One shaft turns the three moulded rotors of a switch together, driven by a steel bevel wheel. Positions are in mm along the shaft from the middle of the drive module; the poles are to the left.

- Wheel: its bore drives the shaft at 2 left and ends 17.8 right. A 3 mm dowel pin at 2.5 right must keep the shaft from sliding out. The pin has play in the wheel and carries no torque.
- Rotors: their bores drive at 26, 62 and 98 left. The last bore ends 113 left. The hubs are plastic, 13 outside at their thinnest.
- Assembly: rotors are slid on by hand. One that stands a quarter turn wrong must not go on.
- Torque: up to 17 N m, when a contact has welded and the handle is forced.
- Motion: 45° each way, 8,000 operations.
- Quantity: 20,000 a year.

A square bar would drive the rotors, but it would also accept one a quarter turn out. Key steel of 7 × 8 mm drives as well and refuses that rotor, since its 8 mm side won't enter the 7 mm way. It comes as bright bar in C45, so the shaft is only sawn, reamed for the pin, tumbled and zinc plated.

With 0.5 mm corner radii the section measures 10.2 mm across its corners, which still leaves plastic round it in a 13 mm hub.

If one far rotor takes the whole 17 N m, the shear stress is about 17,000 / (0.215 × 8 × 7²) = 200 MPa. That is high, but I expect this steel to stay elastic.

The 2.98 mm hole grips the dowel pin. It lies to the right of where the wheel drives, so the rotors' torque doesn't pass through the weakened section.

The shaft is 129 mm long. It ends level with the last rotor's bore on the left and 1.8 mm inside the wheel on the right.

CAD program (build123d, mm):

```python
"""Cross shaft."""

from build123d import *

PITCH = 36
POLES = 3
WALL = 2
DRAFT = 0.5
SIDE = PITCH / 2
INNER = SIDE - WALL
SHAFT, SHAFT_CORNER = (7, 8), 0.5  # key steel to DIN 6880, which enters no rotor that stands a quarter turn wrong
HUB_LEFT = 14
HUB_LAP = 9
CASE_X = POLES * PITCH
WHEEL_PIN = 3
WHEEL_PIN_AT = 2.5
SHAFT_ENDS = (HUB_LAP - HUB_LEFT - CASE_X, INNER)


def outline(points, radius=0):
    with BuildSketch() as sketch:
        Polygon(*points, align=None)
        if radius:
            fillet(sketch.vertices(), radius)
    return sketch.sketch


def about_x(points):
    return [*points, *[(x, -y) for x, y in reversed(points)]]


def disc(diameter, *centres):
    with BuildSketch() as sketch:
        with Locations(*centres or [(0, 0)]):
            Circle(diameter / 2)
    return sketch.sketch


def prism(sketch, start, end, angle=DRAFT):
    """The sketch extruded along Z from start to end, narrowing by the draft angle."""
    root = Plane((0, 0, start), z_dir=(0, 0, end - start))
    solids = [Solid.extrude(Pos(Z=start) * face, (0, 0, end - start)) for face in sketch.faces()]
    return Part([s.draft(s.faces() - s.faces().filter_by(Plane.XY), root, angle) if angle else s for s in solids])


def pad(sketch, start, end, angle=DRAFT, on=Plane.XY):
    add(on * prism(sketch, start, end, angle))


def pocket(sketch, start, end, angle=DRAFT, on=Plane.XY):
    add(on * prism(sketch, start, end, angle), mode=Mode.SUBTRACT)


def shaft_section(grow=0):
    x, y = (size / 2 + grow for size in SHAFT)
    return outline(about_x([(-x, y), (x, y)]), SHAFT_CORNER)


with BuildPart() as shaft:
    pad(shaft_section(), *SHAFT_ENDS, 0)
    pocket(disc(WHEEL_PIN - 0.02, (0, WHEEL_PIN_AT)), -SHAFT[0], SHAFT[0], 0, Plane.YZ)

result = shaft.part
```
